- Carries four pieces of labware (base 127.76 x 85.48 mm) in a row and slides them under a fixed pipetting head.
- Datum: deck centre, on the rail's mounting face. Labware stands 13.38 mm up, at x ±80 and ±240, with finger room between.
- Rail below: 650 x 42 mm, M4 screw holes at x ±60, ±180, ±300, y ±11.5.
- Rack below: 521.5 mm long, y 41 to 53.7, M3 screw holes at x 0, ±120, ±240, y 48.5.
- Two guide blocks, centres 110 mm apart, stay under the head. Their outer ends, 83 mm from its centre and 60 mm wide, must stop the deck after ±242 mm.
- Load: 1000 N down on the labware under the head.
- Room: 1300 mm of bench including travel; a column 68 mm behind the datum.
- Spills; daily wiping with 70 % ethanol; 10 to 30 °C.
- 300 a year.

The load falls midway between guide blocks 110 mm apart, so bending is 1000 x 110 / 4 = 27.5 N m. Under a nest 13.38 mm of metal remains, and without any help from the rail it sees 27,500 / (120 x 13.38² / 6) = 7.7 N/mm².

I mill the deck from 15.88 mm aluminium 6061-T6 plate and anodise it against ethanol. Nests 2.5 mm deep bring the labware to its height. They are 128.4 x 86.2 mm, which leaves 0.32 to 0.36 mm a side, with a 0.8 mm lead-in. A round cutter cannot leave square corners, so each corner is relieved at 3.5 mm radius.

The length of 690 mm covers the rail by 20 mm at each end and sweeps 690 + 484 = 1174 mm. The width of 120 mm covers the rack. All threads are blind from below, so spills cannot run through to the rail. Holes of 5.98 mm at x ±328 hold 6 mm stop pins, which meet the guide blocks.

CAD program (build123d, mm):

```python
"""Deck."""

from build123d import *

PLATE = 12.7
DOWEL_PRESS = 0.02
PITCH = {3: 0.5, 4: 0.7, 5: 0.8, 6: 1, 8: 1}
SIDES = (-1, 1)
BASE_W = 270
BASE_FRONT = -125
BASE_BACK = 237
FOOT_H = 10
BASE_H = 51
BASE_WALL = 7
BASE_TOP = FOOT_H + BASE_H
FEET = [(s * (BASE_W / 2 - 23), y) for s in SIDES for y in (BASE_FRONT + 23, BASE_BACK - 23)]
NEST_L, NEST_W, NEST_DEPTH, NEST_PITCH, NEST_LEAD, NEST_RELIEF = 128.4, 86.2, 2.5, 160, 0.8, 3.5
NESTS = [(k - 1.5) * NEST_PITCH for k in range(4)]
DECK_L, DECK_W, DECK_T, DECK_R, DECK_CHAMFER = 690, 120, 15.88, 14, 2.5
DECK_X, DECK_Z = -NESTS[1], 65
DECK_REACH = NESTS[3] + 2
DECK_RAIL_H = 9.5
DECK_GUIDE_H = 16
DECK_BLOCK_X = 55
DECK_BLOCK_L = 56
SEAT_Z = DECK_Z - DECK_GUIDE_H
CHANNEL_Z = DECK_Z - DECK_RAIL_H - 1
MODULE = 1
TEETH = 18
PINION_Y = 33
PINION_R = MODULE * TEETH / 2
RACK_H = 9.525
INSIDE = 187
HEIGHT = 676
PANEL_Y = 72
BACK_Y = 205
CHIN_Y = -90
CHIN_Z = 409
LEAN = 6
BEZEL_T = 6
SLOT_X = 59.5
CHEEK_X, BAY_W = (INSIDE - PLATE) / 2, INSIDE - 2 * PLATE
SADDLE_Y, SADDLE_H, LIFT_GUIDE_H = 78, 138, 28
UPRIGHT_Y = SADDLE_Y + PLATE + LIFT_GUIDE_H
BAY_Y, SCREW_Y = UPRIGHT_Y + PLATE, UPRIGHT_Y - LIFT_GUIDE_H / 2
LIFT_UP, LIFT_DOWN, RAIL_X, RAIL_L = 3, 108, 37.5, 280
NUT_FLANGE = 5
NUT_HOLES = 18
NEMA23_HOLES = 47.14
NEMA17_HOLES = 31
NUT_BLOCK_H = 25.4
FLOOR_Z = 360.5
FLOOR_T = 6.35
ARM_Z = FLOOR_Z + FLOOR_T
ARM_T = 7.94
SHROUD_Y = -68.5
SHELF_Z, BEARING_Z = ARM_Z + SADDLE_H + LIFT_UP, ARM_Z - LIFT_DOWN
HEAD_D = 94
HEAD_H = 65.3
SEAT_GAP = 0.2
HEAD_Z = FLOOR_Z - SEAT_GAP - HEAD_H
CAM_X = 75
CAM_DROP = 8.5
CAM_L = 41
CLAMP_L = 32
CAM_Z = FLOOR_Z - CAM_DROP
CLAMPS_Y = [(CLAMP_L - HEAD_D) / 2 + k * (CLAMP_L + CAM_L) for k in (0, 1)]
STROKE, BLOW_OUT, EJECT, DRAWN = 31, 1.5, 4.5, 11
SINK, RISE = DRAWN + BLOW_OUT + EJECT, STROKE - DRAWN
BORE_L = 44
SEAL_PLATE_T, PISTON_PLATE_T, DRIVE_PLATE_T = 3, 4, 4.5
PISTON_PLATE_Z = HEAD_Z + BORE_L + SEAL_PLATE_T + SINK
RAM_H = 67
RAM_Z = PISTON_PLATE_Z + PISTON_PLATE_T + DRIVE_PLATE_T
BRIDGE_Z = RAM_Z + RAM_H + RISE
BOARD_X = 13
BOARD_Z = 135
SPACER_L = 30
BOARD_HOLES = [(a * 60, b * 45) for a in SIDES for b in SIDES]
SUPPLY_X = 15
SUPPLY_Z = 365
SUPPLY_SINK = 3.7
DOWN = (0, 0, -1)
FRONT = (0, -1, 0)
REAR = (0, 1, 0)
DECK = Pos(DECK_X, 0, DECK_Z)
RACK = Pos(DECK_X, PINION_Y + PINION_R, DECK_Z - RACK_H)
SHELF = Pos(0, SCREW_Y, SHELF_Z)
NUT_BLOCK = Pos(0, SCREW_Y, ARM_Z)
BRIDGE = Pos(0, 0, BRIDGE_Z)
RAM = Pos(0, 0, RAM_Z)
CLAMPS = [Pos(s * CAM_X, y, CAM_Z) * Rot(0, 0, 90 - 90 * s) for s in SIDES for y in CLAMPS_Y]
SEAL_PLATE = Pos(0, 0, HEAD_Z + BORE_L)
DRIVE_PLATE = Pos(0, 0, PISTON_PLATE_Z + PISTON_PLATE_T)
BEZEL = Pos(0, CHIN_Y, CHIN_Z) * Rot(90 - LEAN, 0, 0)
BOARD = Plane((BOARD_X, BAY_Y + SPACER_L, BOARD_Z), (-1, 0, 0), REAR).location
LIFT_MOTOR = SHELF * Pos(0, 0, PLATE)
PLUNGER_MOTOR = BRIDGE * Pos(0, 0, PLATE)
LEAD_NUTS = [NUT_BLOCK * Pos(0, 0, NUT_BLOCK_H), RAM * Pos(0, 0, RAM_H)]


def facing(way, x, y, z):
    return Plane((x, y, z), z_dir=way).location


def square(a, b=None):
    return [(i * a / 2, j * (b or a) / 2) for i in SIDES for j in SIDES]


LIFT_BLOCKS = [(s * RAIL_X, ARM_Z + z) for s in SIDES for z in (31, SADDLE_H - 31)]
DECK_BLOCK_HOLES, LIFT_BLOCK_HOLES, SUPPLY_HOLES = square(20, 45), square(26), (-39, 39)
RAIL_HOLES = [20 + 60 * k for k in range(5)]
DECK_RAIL_HOLES = [(120 * k - 300, s * 11.5) for k in range(6) for s in SIDES]  # every third pair of the rail's holes
EARTH = facing(REAR, 0, BAY_Y, 225)
CEILING = BASE_TOP - BASE_WALL
SCREWS = {
    "Foot screw": ("ISO4762", 5, 16, [facing(DOWN, x, y, 6) for x, y in FEET]),
    "Deck motor screw": ("ISO10642", 3, 8, [Pos(x, PINION_Y + y, CHANNEL_Z) for x, y in square(NEMA17_HOLES)]),
    "Deck block screw": ("ISO4762", 4, 10, [facing(DOWN, s * DECK_BLOCK_X + x, y, SEAT_Z - 6) for s in SIDES for x, y in DECK_BLOCK_HOLES]),
    "Deck rail screw": ("ISO4762", 4, 12, [facing(DOWN, DECK_X + x, y, DECK_Z - 5) for x, y in DECK_RAIL_HOLES]),
    "Rack screw": ("ISO4762", 3, 12, [RACK * facing(DOWN, 120 * k, 6.5, 3.5) for k in range(-2, 3)]),
    "Frame screw": ("ISO4762", 6, 20, [facing(DOWN, s * CHEEK_X, y, CEILING) for s in SIDES for y in (85, 145, 192)]),
    "Cheek screw": ("ISO4762", 5, 16, [facing((s, 0, 0), s * (INSIDE / 2 - 6), UPRIGHT_Y + PLATE / 2, z) for s in SIDES for z in (85, 230, 400, 490)]),
    "Lift rail screw": ("ISO4762", 4, 18, [facing(FRONT, s * RAIL_X, UPRIGHT_Y - 9.7, SHELF_Z - RAIL_L + z) for s in SIDES for z in RAIL_HOLES]),
    "Bearing block screw": ("ISO4762", 5, 20, [facing(REAR, s * 14.5, BAY_Y, BEARING_Z - PLATE / 2) for s in SIDES]),
    "Shelf screw": ("ISO4762", 6, 25, [Pos(s * x, UPRIGHT_Y + PLATE / 2, SHELF_Z + PLATE) for s in SIDES for x in (38, 58)]),
    "Motor screw": ("ISO4762", 5, 16, [motor * Pos(x, y, 5) for motor in (LIFT_MOTOR, PLUNGER_MOTOR) for x, y in square(NEMA23_HOLES)]),
    "Flange screw": ("ISO4762", 3, 12, [nut * Pos(x, y, NUT_FLANGE) for nut in LEAD_NUTS for x, y in square(NUT_HOLES)]),
    "Saddle screw": ("ISO4762", 4, 12, [facing(FRONT, x + u, SADDLE_Y + 5, z + v) for x, z in LIFT_BLOCKS for u, v in LIFT_BLOCK_HOLES]),
    "Lug screw": ("ISO4762", 5, 16, [facing(FRONT, x, SADDLE_Y + 6, ARM_Z + NUT_BLOCK_H / 2 + z) for x, z in square(29, 12)]),
    "Arm screw": ("ISO4762", 6, 20, [facing((s, 0, 0), s * (SLOT_X + ARM_T / 2), SADDLE_Y + PLATE / 2, ARM_Z + z) for s in SIDES for z in (8, 56, 76)]),
    "Bridge screw": ("ISO4762", 5, 16, [facing((s, 0, 0), s * (SLOT_X + ARM_T / 2), y, BRIDGE_Z + PLATE / 2) for s in SIDES for y in (-42, 42)]),
    "Floor screw": ("ISO10642", 4, 16, [facing(DOWN, s * SLOT_X, y, FLOOR_Z) for s in SIDES for y in (-59, 59)]),
    "Clamp screw": ("ISO4762", 4, 14, [clamp * Pos(6, y, CAM_DROP + FLOOR_T) for clamp in CLAMPS for y in (-7, 7)]),
    "Seal plate screw": ("ISO10642", 3, 10, [SEAL_PLATE * Pos(x, s * 38.3, SEAL_PLATE_T) for s in SIDES for x in (-36, 0, 36)]),
    "Drive plate screw": ("ISO10642", 3, 8, [DRIVE_PLATE * Pos(x, y, DRIVE_PLATE_T) for x, y in square(36, 54) + square(90, 36)]),
    "Shroud screw": ("ISO7380", 3, 8, [facing(FRONT, s * SLOT_X, SHROUD_Y, z) for s in SIDES for z in (420, 445)]),
    "Front panel screw": ("ISO7380", 3, 8, [facing(FRONT, s * CHEEK_X, PANEL_Y, 127 + 125 * k) for s in SIDES for k in range(4)]),
    "Back panel screw": ("ISO7380", 3, 8, [facing(REAR, s * CHEEK_X, BACK_Y, 100 + 265 * k) for s in SIDES for k in range(3)]),
    "Roof screw": ("ISO7380", 3, 8, [Pos(s * CHEEK_X, y, HEIGHT) for s in SIDES for y in (85, 192)]),
    "Bezel screw": ("ISO10642", 3, 10, [BEZEL * Pos(s * 45, 220) for s in SIDES]),
    "Ledge screw": ("ISO7380", 4, 12, [BEZEL * facing(DOWN, s * 45, 20, -BEZEL_T) for s in SIDES]),
    "Cover screw": ("ISO4762", 4, 18, [facing((-s, 0, 0), s * BAY_W / 2, y, z) for s in SIDES for y, z in ((190, 215), (150, 460), (190, 645), (95, 645))]),
    "Supply screw": ("ISO4762", 3, 12, [facing(FRONT, SUPPLY_X, UPRIGHT_Y + SUPPLY_SINK, SUPPLY_Z + z) for z in SUPPLY_HOLES]),
    "Earth stud": ("ISO4762", 4, 25, [EARTH * facing(DOWN, 0, 0, -PLATE)]),
    "Board screw": ("ISO7380", 3, 8, [BOARD * Pos(x, y, 1.6) for x, y in BOARD_HOLES]),
}
DECK_STOPS = [(s * (DECK_REACH + DECK_BLOCK_X + DECK_BLOCK_L / 2 + 3), 26) for s in SIDES]
ON_Z0 = (Align.CENTER, Align.CENTER, Align.MIN)
CUT = Mode.SUBTRACT


def rounds(d, z0, z1, at=((0, 0),), mode=Mode.ADD):
    with Locations(*at), Locations((0, 0, z0)):
        Cylinder(d / 2, z1 - z0, align=ON_Z0, mode=mode)


def bores(d, z0, z1, at=((0, 0),)):
    rounds(d, z0, z1, at, CUT)


def slabs(w, d, z0, z1, at=((0, 0),), r=0, mode=Mode.ADD):
    with BuildSketch(Plane.XY.offset(z0), mode=Mode.PRIVATE) as plan, Locations(*at):
        RectangleRounded(w, d, r) if r else Rectangle(w, d)
    extrude(plan.sketch, z1 - z0, mode=mode)


def seen_from(origin, places):
    return [origin.inverse() * place for place in places]


def tapped_holes(origin, *names, through=False):
    """Threads that run two pitches past these screws, with the tap drill two more."""
    for _, d, length, places in map(SCREWS.get, names):
        bores(d, -length - (PLATE if through else 2 * PITCH[d]), 0, seen_from(origin, places))
        bores(d - PITCH[d], -length - 4 * PITCH[d], 0, seen_from(origin, places))


def rim(piece, axis, end):
    return piece.faces().filter_by(axis).sort_by(axis)[end].outer_wire().edges()


with BuildPart() as deck:
    slabs(DECK_L, DECK_W, 0, DECK_T, r=DECK_R)
    chamfer(rim(deck, Axis.Z, -1), DECK_CHAMFER)
    with BuildSketch(Plane.XY.offset(DECK_T)) as nests, Locations(*[(x, 0) for x in NESTS]):
        Rectangle(NEST_L, NEST_W)
        with Locations(*square(NEST_L - NEST_RELIEF, NEST_W - NEST_RELIEF)):
            Circle(NEST_RELIEF)
    extrude(amount=-NEST_DEPTH, mode=CUT)
    chamfer([e for w in deck.faces().sort_by(Axis.Z)[-1].inner_wires() for e in w.edges()], NEST_LEAD)
    tapped_holes(DECK, "Deck rail screw", "Rack screw")
    bores(6 - DOWEL_PRESS, 0, 9, DECK_STOPS)

result = deck.part
```
